- Drives the front cleaning roller of a floor robot at 1,200 rpm, with 0.08 N·m for long runs and 0.2 N·m in a jam.
- Datum: roller axis and the gear case's inner floor; plus points into the case, minus toward the roller, in mm.
- Driving pinion: 13 teeth, module 0.6, 20°, 13.5 away. It also turns an idler of 16 teeth, 14.4 away.
- Case: zinc, with a 7.2 bore from 0 to −4.5; the cover's thrust face is at +4.3, and the wall stands 10.6 from the axis at the floor and 10.9 at the rim.
- Roller end at −5.2, with a square socket 5.2 across and 4.6 deep.
- The owner tips the roller out by 18° from its far end, without tools.
- Greased, with some dust.
- One per robot, 300,000 a year.

The centre distances fix 32 teeth. They are 3.9 mm wide, which leaves 0.2 mm at each face. A jam puts 0.2 N·m / 9.6 mm = 21 N on a tooth, about 21 / (3.9 × 0.6 × 0.36) = 25 MPa. Plain nylon carries that and runs well on greased zinc, so gear, journal and drive peg can be one moulding.

The journal is 7 mm across and 4.9 mm long, and runs in the case's bore without a separate bush.

The peg is a 5 mm square with rounded corners, 0.2 mm smaller than its socket. Only its first 1.8 mm are parallel. The last 1.6 mm lean in by 19°, so the roller can tilt by 18° and come off. In a jam the square twists at 200 / (0.208 × 5³) = 8 MPa.

A tapered hole from the gear's face cores out the journal and leaves it walls of 2.0 to 2.3 mm. The toothed disc stays 3.9 mm thick, so the gate belongs on its face, beside the hole, and the mould must hold its pressure until the disc has set, or it sinks. The peg's last 2.8 mm are solid, and no pressure reaches them once the journal's thinner walls have set, so they sink too. The hole must go 1.3 mm deeper than drawn, which leaves 1.5 mm at the peg's end and about 1.3 mm at its flats; the twist stays at 8 MPa.

CAD program (CadQuery, mm):

```python
"""Roller gear."""

import math
import cadquery as cq

MODULE = 0.6
ROLLER_TEETH = 32


def polar(r, angle):
    return r * math.cos(math.radians(angle)), r * math.sin(math.radians(angle))


def teeth(module, count, backlash=0.12):
    """Involute spur gear, 20 degrees, with a tooth on +x; each flank is one arc."""
    pitch, angle = module * count / 2, math.radians(20)
    base, root, tip = pitch * math.cos(angle), pitch - 1.25 * module, pitch + module

    def half(r):
        roll = math.acos(min(base / r, 1))
        return math.degrees((math.pi * module - backlash) / 4 / pitch + math.tan(angle) - angle - math.tan(roll) + roll)

    foot = 0.9 * half(base)
    profile = cq.Workplane("XY").moveTo(*polar(root, -foot))
    for k in range(count):
        a = 360 * k / count
        if k:
            profile = profile.lineTo(*polar(root, a - foot))
        profile = (
            profile.lineTo(*polar(base, a - half(base)))
            .threePointArc(polar(pitch, a - half(pitch)), polar(tip, a - half(tip)))
            .lineTo(*polar(tip, a + half(tip)))
            .threePointArc(polar(pitch, a + half(pitch)), polar(base, a + half(base)))
            .lineTo(*polar(root, a + foot))
        )
    return profile.close()


def roller_gear():
    """z = 0 is the toothed disc's face toward the roller, 0.2 into the case from its floor. Its hub runs in the gear case. Its peg is crowned, so that a roller can be tipped out by 18 degrees at its idle end."""
    # The front roller is driven by a square
    drive_shape = cq.Sketch().rect(5, 5).vertices().fillet(0.65)

    gear = teeth(MODULE, ROLLER_TEETH).extrude(3.9)
    hub = cq.Workplane("XY").circle(7 / 2).extrude(-4.9)
    peg = cq.Workplane("XY").workplane(offset=4.9, invert=True).placeSketch(drive_shape).extrude(1.8)
    crown = cq.Workplane("XY").workplane(offset=6.7, invert=True).placeSketch(drive_shape).extrude(1.6, taper=19)
    bore = cq.Workplane("XY").workplane(offset=-3.9, invert=True).circle(3.4 / 2).extrude(9.4, taper=3)
    return gear.union(hub).union(peg).union(crown).cut(bore)


result = roller_gear()
```
